In a robotic hand, five cords are held back by the housing while the forearm advances, and so close the fingers. This piece is where they end. Datum: x across from the middle, y to the rear of the housing's front, z from the desk.

- It stands on a shelf, z 104.4–109.4, with slots at x −14 to 0 and 14 to 28, y 120–125.
- The cords come from eyes at x −30.5, −16.5, 7.5, 17 and 30, some 165 mm ahead, at z 134.4. They should run nearly straight.
- Each is 1.6 mm thick and pulls with up to 4.2 N. Each must be set separately from the rear, and held.
- Clamp hardware: M3 × 10 screws, 7 mm washers, M3 nuts.
- Room: the forearm comes back to y 114.7, the housing's back is at y 134, and the next shelf at z 143.
- Yearly need: 10.

All five cords together pull 21 N, 25 mm above the shelf: 0.53 N m at the foot. Two tabs, 28 mm wide in all and 5 mm thick, see 525 / 117 = 4.5 MPa. Laser-cut 5 mm birch plywood carries that easily.

Each cord has a 2 mm hole at z 134.4, level with its run, and a 3.4 mm hole for its clamp screw 7.4 mm below. The cord comes through, turns down and is pinched under the washer, so it can be drawn and locked from behind. All these holes are drilled.

The cords sit at an even pitch of 11.5 mm, from x −16 to 30. That leaves 4.5 mm between washers, and the worst cord runs only 5° off straight. With nuts on the front face, the screw tips end 0.8 mm short of the forearm. The plate's top, at z 140, stays 3 mm below the next shelf.

The model, in build123d:

```python
"""Anchor plate, lying flat on its rear face: x is as in the housing, y is the height above the desk, and z runs forward from the rear face, which stands at the housing's y 125."""

from build123d import *

PLY = 5  # 5 mm birch plywood; each sheet is gauged before it is cut, and sanded down to size if it is over
PLAY = 0.2  # glue gap of one ply in its slot
MIDDLE_Z = 104.4
UPPER_Z = 143
ARM_HEIGHT = UPPER_Z - MIDDLE_Z - PLY - 0.6
ARM_Z = MIDDLE_Z + PLY
ARM_TOP = ARM_Z + ARM_HEIGHT
DECK_Z = 126.4
CORD_Z = (DECK_Z + ARM_TOP) / 2  # middle of the cord way between deck and top
LANES = {"Index": (17, 18.5), "Middle": (7.5, 7), "Ring": (-16.5, -4.5), "Little": (-30.5, -16), "Thumb": (30, 30)}  # x of the eye and of the anchor
ANCHOR_SPAN = (-24, 38)
ANCHOR_TOP = 140
ANCHOR_TABS = [(-14, 0), (14, 28)]
ANCHOR_D = 2
CLAMP_Z, CLAMP_HOLE_D = 127, 3.4  # each cord's end is pinched under the washer of an M3 screw, whose nut is set with epoxy


def patches(spans, play=0):
    """Rectangles (x0, x1, y0, y1): tabs, or with play their slots."""
    with BuildSketch() as sketch:
        for x0, x1, y0, y1 in spans:
            with Locations(((x0 + x1) / 2, (y0 + y1) / 2)):
                Rectangle(x1 - x0 + play, y1 - y0 + play)
    return sketch.sketch


def panel(spans, slots=(), windows=(), holes=()):
    """A plywood panel, lying flat: its field with tabs, less slots, windows and round holes (x, y, d)."""
    with BuildPart() as part:
        with BuildSketch():
            add(patches(spans))
            if slots:
                add(patches(slots, PLAY), mode=Mode.SUBTRACT)
            for x0, x1, y0, y1, corner in windows:
                with Locations(((x0 + x1) / 2, (y0 + y1) / 2)):
                    if corner:
                        RectangleRounded(x1 - x0, y1 - y0, corner, mode=Mode.SUBTRACT)
                    else:
                        Rectangle(x1 - x0, y1 - y0, mode=Mode.SUBTRACT)
            for x, y, d in holes:
                with Locations((x, y)):
                    Circle(d / 2, mode=Mode.SUBTRACT)
        extrude(amount=PLY)
    return part.part


spans = [(*ANCHOR_SPAN, ARM_Z, ANCHOR_TOP), *[(a, b, MIDDLE_Z, ARM_Z) for a, b in ANCHOR_TABS]]

result = panel(spans, holes=[(x, z, d) for _, x in LANES.values() for z, d in ((CORD_Z, ANCHOR_D), (CLAMP_Z, CLAMP_HOLE_D))])
```
